A servo needs its type and ratings readable on its top face, on a raised flat pad that starts 16 mm behind the body's middle, 4.8 mm wide, widens to 14 mm within 5 mm, and runs up to a round boss of Ø13.4, centred 11 mm in front of the middle. The marking may sink into the pad, but two pin holes end 0.7 mm below the surface and at least 0.5 mm of metal must stay over them. Fingers, grease and grit rub it, the case reaches about 60 °C, and 1,500 are used a year.

With 0.7 mm of metal over the pin holes and 0.5 to be kept, the label can be 0.2 mm thick if it is to lie flush, where nothing catches its edge. The adhesive takes about 0.05 mm of that, which leaves 0.15 mm for the film. Polycarbonate film of that thickness keeps its shape at 60 °C and stands rubbing and grease better than paper. The film is clear and printed on its underside, so that fingers and grit never reach the ink.

It is self-adhesive and cut on a steel-rule die, which makes any outline as cheap as a rectangle. So the outline follows the pad: it narrows toward the rear and is slightly hollow at the end that faces the boss. It is just under 14 mm long and 12 mm wide, which stops short of the boss. Every corner is rounded by 1 mm, because a sharp corner is where film starts to lift.

CAD program (CadQuery, mm):

```python
"""Label."""

import cadquery as cq

LABEL_T = 0.2
LABEL_R = 1
LABEL_HALF = [(-12.1, 3), (-10.7, 5.6), (0.6, 6), (1.8, 4.7), (1.1, 2.8)]


def mirrored(half):
    """The corners of an outline that is symmetric about x, anticlockwise, from those of its +y half."""
    return [(x, -y) for x, y in half] + half[::-1]


def label_outline():
    corners = mirrored(LABEL_HALF)
    return cq.Sketch().polygon(corners + corners[:1]).vertices().fillet(LABEL_R).reset()


label = cq.Workplane("XY").placeSketch(label_outline()).extrude(LABEL_T)

result = label
```
